A sewer crawler is dragged out by its tether with up to 2 kN, and none of that may reach the copper cores. The load is carried by the tether's aramid braid, 7 mm² of fibre under the jacket. I need the inner piece that anchors the braid in the plug.

The plug's shell has a tapered bore: 15 mm across at its mouth, which is the datum, narrowing to 9.5 mm at 14 mm depth. The tether, 7.5 mm over its jacket, comes up through the narrow end and pulls back that way. In front of the mouth are 9 mm of free space, where the cores fan out to their contacts. The braid can be folded back over your piece, and the gap is filled with epoxy.

Damp may reach it if the jacket is cut. It must slip on by hand in a workshop when a tether is shortened. We need 200 a year.

A wedge tightens as the tether pulls, so I make a hollow cone that matches the shell's taper, turned from 303 stainless in case damp gets in.

It is 13 mm long with a 7.8 mm bore for the jacket, rounded at the front where the cores leave. A 7.5 mm bore would have no play on a 7.5 mm jacket, so the cone would not surely slip on by hand. The braid folds back over the wide end and lies in a gap of 0.35 mm all round. At the narrow end that gap has π × 9.5 × 0.35 = 10 mm², enough for 7 mm² of fibre and its resin. A wider gap would leave more of the hold to the epoxy.

The fold is where aramid would be cut, so the outer rim has a 1.5 mm radius. But the braid turns first over the bore's front edge, under the full pull, and there a 0.8 mm chamfer would leave sharp corners. That edge has a 1.3 mm radius instead; between the 7.8 mm bore and the rim's radius there is just room for it.

At 2 kN, with a friction of 0.2 on the 11° flank, the braid presses on the cone with about 13 MPa. The thinnest wall, 0.7 mm, then sees some 85 MPa of hoop stress, well below the 190 MPa or so at which 303 yields.

The part in FreeCAD (millimetres):

```python
"""Anchor cone. The mouth of the shell's taper is at z = 23, and z runs toward the narrow end."""

import FreeCAD as App
import Part
from FreeCAD import Vector

CABLE_D = 7.5
CONE_BORE, BORE_EDGE_R = CABLE_D + 0.3, 1.3  # slips over the jacket by hand
CONE_Z = (23, 37)
CONE_DS = (15, 9.5)
BRAID_T, CONE_SPAN, CONE_RIM_R = 0.35, (25, 36), 1.5
CONE_SEAT = [((CONE_DS[0] + (CONE_DS[1] - CONE_DS[0]) * (z - CONE_Z[0]) / (CONE_Z[1] - CONE_Z[0])) / 2, z) for z in CONE_SPAN]
CONE_TAPER = [(r - BRAID_T, z) for r, z in CONE_SEAT]


def circles_at(shape, r, z):
    return [e for e in shape.Edges
            if isinstance(e.Curve, Part.Circle)
            and abs(e.Curve.Radius - r) < 1e-4
            and abs(e.Curve.Center.z - z) < 1e-4]


(rim_r, rim_z), (tip_r, tip_z) = CONE_TAPER
rim = Part.makeCylinder(rim_r, rim_z - CONE_Z[0], Vector(0, 0, CONE_Z[0]))
taper = Part.makeCone(rim_r, tip_r, tip_z - rim_z, Vector(0, 0, rim_z))
bore = Part.makeCylinder(CONE_BORE / 2, tip_z - CONE_Z[0] + 2, Vector(0, 0, CONE_Z[0] - 1))

piece = rim.fuse(taper).cut(bore).removeSplitter()
piece = piece.makeFillet(CONE_RIM_R, circles_at(piece, rim_r, CONE_Z[0]))
piece = piece.makeFillet(BORE_EDGE_R, circles_at(piece, CONE_BORE / 2, CONE_Z[0]))  # the braid turns here first

result = piece
Part.show(result)
```
